A survey multicopter's rotor arms are tubes of 30 mm outside diameter, and this part holds one of them at a station inside the central frame. Measured from the tube's axis, flat frame plates lie 19 mm above and below, and side webs leave 46.2 mm between them. M3 bolts run through the upper plate into nuts in the lower, 19 mm to each side of the axis; on one side the upper hole is 6.2 mm, so a bolt head passes through it. At the innermost station the upper plate has a 4.5 mm access hole above the axis, and the tube a 2.5 mm locating hole under it. At full thrust the tube pushes up with about 550 N at the worst station. The tube must slide in freely, and then be held against turning and pulling out. Outdoor use; 780 a year.

The tube has to slide in and then be gripped, so this is a split collar: a 30.1 mm bore with a 1 mm slit on one side. It is milled from 6061-T6 flat bar, 46 × 38 mm and 8 mm thick. The 38 mm height fills the space between the plates. Once pinched, the slit side stands slightly off the upper plate, so the 550 N goes into that plate on the other side, and up to about half of it through the slit-side bolt into the lower plate: 275 N, or 275 / 5.03 = 55 MPa in an M3 bolt. On the tube the 550 N is 550 / (30 × 8) = 2.3 MPa.

Two 3.4 mm holes run the full height at 19 mm from the axis, with about 2.2 mm of metal left beside the bore. The bolt on the slit side bears on the collar through the larger plate hole and draws the slit shut. The other bolt clamps collar and plates together.

An M4 thread through the 4 mm of metal over the bore takes a dog-point screw at the innermost station. Its tip stands in the tube's locating hole and fixes angle and position without relying on friction. The bore's edges have 0.3 mm chamfers to lead the tube in.

The part in OpenSCAD (millimetres):

```openscad
// Root clamp. Its M4 hole takes the set screw of the spar, the arm's tube. The spar lies along z (UP), and +y (AFT) is up in the frame.

$fn = 96;

CLAMP_W = 46;
CLAMP_H = 19;
CLAMP_T = 8;
CLAMP_BOLT = 19;
CLAMP_SLIT = 1;
CLAMP_BORE = 30.1;
FREE_3 = 3.4;
SIDES = [1, -1];
CORNER_R = 0.8;
BORE_CHAMFER = 0.3;
SET_SCREW = 4;
eps = 0.01;


module root_outline() {
    offset(r = CORNER_R)
        square([CLAMP_W - 2 * CORNER_R, 2 * CLAMP_H - 2 * CORNER_R], center = true);
}


// The spar's bore, chamfered at both ends.
module bore() {
    r = CLAMP_BORE / 2;
    z = CLAMP_T / 2;
    c = BORE_CHAMFER;
    rotate_extrude()
        polygon([
            [0, -z - eps],
            [r + c + eps, -z - eps],
            [r, -z + c],
            [r, z - c],
            [r + c + eps, z + eps],
            [0, z + eps]
        ]);
}


// A collar for the spar, whose axis is z; its two bolts run along y, and one of them draws the slit shut.
module slit_clamp() {
    difference() {
        linear_extrude(CLAMP_T, center = true)
            root_outline();
        bore();
        translate([0, -CLAMP_SLIT / 2, -CLAMP_T])
            cube([CLAMP_W, CLAMP_SLIT, 2 * CLAMP_T]);
        for (side = SIDES)
            translate([side * CLAMP_BOLT, 0, 0])
                rotate([90, 0, 0])
                    cylinder(d = FREE_3, h = 2 * CLAMP_H + 2 * eps, center = true);
    }
}


difference() {
    slit_clamp();
    rotate([-90, 0, 0])
        cylinder(d = SET_SCREW, h = CLAMP_H + eps);
}
```
